A terminal box on a motor is opened on site to connect the supply, then must be tight again to IP65. This seal lies between lid and box; 2,000 a year are needed. Sizes are from the box's centre.

- Box rim: flat, 165 mm square outside and 152 mm inside. Round each screw the inner edge swings in to 5 mm from the screw's axis.
- Lid rim: 161 mm square outside, 149 mm inside. Round each screw a boss, flush with the rim, reaches 6.5 mm from the screw's axis.
- Four M5 screws at 72 mm each way
- Metal feet on the lid, one outboard of each screw, start 105.5 mm out along the diagonal. They hold lid and box 2.6 mm apart.
- The seal must stay with the lid when it comes off.
- Coolant splash and oil mist

If the seal ran outside the screws, water could still creep past their heads, down the lid's holes and into the box. The feet stand there too. So it passes inside the screws, and their holes may get wet without harm to the box.

Closed-cell foam of nitrile rubber (NBR/PVC), 4 mm thick, is squeezed to the 2.6 mm that the feet allow. It is soft enough for four widely spaced screws and recovers when the lid is opened. EPDM foam would be as soft, but oil swells and softens it, so it does not suit the oil mist. The nitrile foam resists oil. Its life in oil mist is to be tested. Glue holds it to the lid.

The band is 6 mm wide along the sides, of which 4.5 mm lies on the box's rim. At each corner it widens inward round the screw, and a slot open to the outside clears the shank. The corners are cut off 1 mm short of the feet. The narrowest contact is about 2.2 mm, between a screw slot and the box's inner edge. That is the place to watch in a spray test.

A steel-rule die cuts the whole outline from sheet.

The model, in build123d:

```python
"""Lid gasket. Glued to the lid. It passes inside the screws, and its corners are cut back for the lid's feet."""

import math
from build123d import *

CLEARANCE = {3: 3.4, 4: 4.5, 5: 5.5, 6: 6.6, 10: 11}
LID_GASKET_T = 4  # closed-cell NBR/PVC foam; oil mist would swell EPDM
LID_SCREW_AT = 72
LID_RIM_W = 161
LID_GASKET_W = 6
LID_FOOT_W = 3.4
LID_FOOT_OUT = 5.4
LID_SCREW_R = math.hypot(LID_SCREW_AT, LID_SCREW_AT)


def corners(at):
    return [(x, y) for x in (-at, at) for y in (-at, at)]


across = 2 * (LID_SCREW_R + LID_FOOT_OUT - LID_FOOT_W / 2 - 1)
with BuildPart() as gasket:
    with BuildSketch() as sketch:
        Rectangle(LID_RIM_W, LID_RIM_W)
        Rectangle(across, across, rotation=45, mode=Mode.INTERSECT)
        with PolarLocations(LID_SCREW_R + 5, 4, 45):
            SlotCenterToCenter(10, CLEARANCE[5], mode=Mode.SUBTRACT)
        fillet([v for v in sketch.vertices() if abs(v.X) + abs(v.Y) > 2 * LID_SCREW_AT + 2], 1)
        with BuildSketch(mode=Mode.SUBTRACT) as window:
            Rectangle(LID_RIM_W - 2 * LID_GASKET_W, LID_RIM_W - 2 * LID_GASKET_W)
            with Locations(*corners(LID_SCREW_AT + 4)):
                RectangleRounded(22, 22, 7, mode=Mode.SUBTRACT)
            fillet([v for v in window.vertices() if max(abs(v.X), abs(v.Y)) > LID_RIM_W / 2 - LID_GASKET_W - 0.01], 1)
    extrude(amount=LID_GASKET_T)

result = gasket.part
```
